Job: one of two side plates of an excavator model's stick, which carries a fixed bucket at its front.

Datum: the boom's 2 mm rod, with distances along the stick's middle line.
- The cylinder's 2 mm rod is 32.5 mm behind. It pushes the pair with up to 20 N.
- A cross plate 2.5 mm thick lies on the middle line between the sides. Its tabs, 11 mm long, enter at 25.5 and 64 mm ahead.
- From 80 to 97.3 mm this plate widens past both sides to become the bucket's roof.
- Under the roof, the bucket's first panel slopes down and forward at 45°. Its inner face lies on a line from 96.6 mm ahead, 1.25 mm below the middle line, to 101.6 mm ahead, 6.25 mm below.
- Digging twists the bucket about the roof. Each side must back this panel against 5 N.

No glue. Needed: 40,000 a year.

The cylinder bends the plate most at the boom's rod: 10 N x 32.5 mm on 65 mm³ is 5 MPa. A strip of 2.5 mm plywood 12.5 mm deep carries that. Slots 10.8 mm long grip the 11 mm tabs and lie on the middle line, where bending stress is least.

The roof is wider than the stick, so the plate has an open notch, 2.5 mm high, from 80 mm forward. Below the notch the wood runs on as a prong, cut at 45° to lie against the panel. The panel's 5 N puts 3.5 N across the prong, about 20 mm from its root. On a 5 x 2.5 mm section that is 7 MPa. The tip is rounded to 0.8 mm so that it doesn't splinter.

The tail runs 8 mm past the rear rod. Rod holes are 2.3 mm, and everything is laser-cut in one pass.

CAD program (CadQuery, mm):

```python
"""Stick side. The bucket's first panel lies between the roof's front edge and the prong, so a push on the teeth either way doesn't twist the roof's tabs."""

from math import copysign, cos, radians, sin
import cadquery as cq

PLY = 2.5  # basswood craft plywood; the slots are cut to the sheet's true thickness
GRIP = 0.2  # a tab is this much longer than its slot
CORNER_R = 3
NIB_R = 0.2
STICK_NIBS = [(14, 6), (-50, 6), (34, -6)]
ROD_D = 2
PIVOT_HOLE = ROD_D + 0.3  # running play
WIDE_TAB = 11
STICK_W = 12.5
STICK_LEVER, STICK_TAIL, STICK_NOSE = 32.5, 40.5, 90.5
STICK_SLOTS = (25.5, 64)
WEB_SHOULDER = 80
PRONG_R = 0.8  # the tip of the prong under the bucket's roof
BUCKET_AT = 88
PANEL_R = 22
PANEL_W, PANEL_ANGLE = 16, 45
SEAM = 0.1  # between roof, panels and lip: all three seams are closed alike, too fine for sand


def lap(radius, step):
    """How far a plate at that radius reaches from its own middle line toward a panel that stands the step further round."""
    return ((radius - PLY / 2) * sin(radians(step)) - PANEL_W / 2 - SEAM) / cos(radians(step))


PANEL_INSIDE = PANEL_R - PLY / 2
WEB_END = BUCKET_AT + lap(PANEL_R, PANEL_ANGLE)


def on_first_panel(depth):
    """The point of the first panel's inner face at that depth under the stick's middle line."""
    return -BUCKET_AT - (PANEL_INSIDE - (PANEL_R - depth) * cos(radians(PANEL_ANGLE))) / sin(radians(PANEL_ANGLE)), -depth


def on_edge(points):
    """The points of the stick's long edges that lie nearest to the given ones."""
    return [(x, copysign(STICK_W / 2, y)) for x, y in points]


prong = (
    cq.Workplane("XY")
    .polyline([(-WEB_SHOULDER, -STICK_W / 2), (-WEB_SHOULDER, -PLY / 2), on_first_panel(PLY / 2), on_first_panel(STICK_W / 2)])
    .close()
    .extrude(PLY)
    .edges("|Z").edges("<X")
    .fillet(PRONG_R)
)

# the notch takes the bucket's roof
notch = (
    cq.Workplane("XY")
    .center(-(WEB_SHOULDER + WEB_END) / 2, 0)
    .rect(WEB_END - WEB_SHOULDER, PLY)
    .extrude(PLY)
)

slots = (
    cq.Workplane("XY")
    .pushPoints([(-at, 0) for at in STICK_SLOTS])
    .rect(WIDE_TAB - GRIP, PLY)
    .extrude(PLY)
)

pivots = (
    cq.Workplane("XY")
    .pushPoints([(0, 0), (STICK_LEVER, 0)])
    .circle(PIVOT_HOLE / 2)
    .extrude(PLY)
)

nibs = cq.Workplane("XY").pushPoints(on_edge(STICK_NIBS)).circle(NIB_R).extrude(PLY)

result = (
    cq.Workplane("XY")
    .center((STICK_TAIL - STICK_NOSE) / 2, 0)
    .rect(STICK_TAIL + STICK_NOSE, STICK_W)
    .extrude(PLY)
    .edges("|Z").edges(">X or >Y")  # the prong runs on from the fourth corner
    .fillet(CORNER_R)
    .union(prong)
    .cut(slots)
    .cut(notch)
    .cut(pivots)
    .union(nibs)
)
```
